To change the blade of a biscuit joiner, the user presses a button, and this pin stops the spindle's gear. Heights are from the gear's upper face.

- The pin slides in a 5 mm bore in an aluminium housing, from 4.5 to 11.9 mm up.
- The gear's rim is 4.5 mm thick, with open notches 5.4 mm wide, 22.2 mm from its axis. Released, the pin must stay clear of the spinning gear.
- The button is fixed to the pin's top, has its own top at 21.5 mm, and travels 3.5 mm.
- A return spring, 5.4 mm inside, surrounds the pin between the housing and the button, up to 18.5 mm; it must not push the pin out.
- The spanner puts 10 N m on the spindle, which is 450 N sideways on the pin.
- Greasy surroundings; 40,000 a year.

Side load at the notch governs this pin. Pressed in, it enters the gear by 2.7 mm, so the 450 N acts 5.85 mm below the bore. On a 4.9 mm pin that gives 450 × 5.85 / 11.55 = 228 MPa in bending. Hardened 23MnB4 bolt steel takes this with room to spare.

The pin is 19.9 mm long and cold formed, which suits a plain stepped rod at this volume; groove and knurl are rolled. Released, its tip stands 0.8 mm above the gear. Both ends are chamfered by 0.3 mm, the lower one to find the notch.

A groove 4.2 mm across takes a wire snap ring just below the bore, and the ring stops the spring from pushing the pin out. Pressed in, the groove lies closer to the load, and its stress is lower: 145 MPa. The knurled top holds the moulded button.

CAD program (CadQuery, mm):

```python
"""Lock pin. Its axis is z, and z = 0 lies 8.5 mm above the gear's upper face."""

import cadquery as cq

LOCK_TOP = 13
LOCK_ROOF = -4
LOCK_PIN_D = 5
LOCK_WIRE = 0.8
CROWN_TOP = -8.5

LOCK_TIP = CROWN_TOP + 0.8
LOCK_PIN_TOP = LOCK_TOP - 0.8
LOCK_GROOVE, LOCK_GROOVE_D = LOCK_ROOF - LOCK_WIRE - 0.05, LOCK_PIN_D - LOCK_WIRE  # DIN 7993 ring A5


def make_lock_pin():
    """Knurled where the button is moulded on; the knurl is drawn plain."""
    r, groove, top = LOCK_PIN_D / 2 - 0.05, LOCK_GROOVE_D / 2, LOCK_PIN_TOP
    return (
        cq.Workplane("XZ")
        .polyline([
            (0, LOCK_TIP),
            (r - 0.3, LOCK_TIP),
            (r, LOCK_TIP + 0.3),
            (r, LOCK_GROOVE),
            (groove, LOCK_GROOVE),
            (groove, LOCK_ROOF),
            (r, LOCK_ROOF),
            (r, top - 0.3),
            (r - 0.3, top),
            (0, top),
        ])
        .close()
        .revolve(360, (0, 0, 0), (0, 1, 0))
    )


result = make_lock_pin()
```
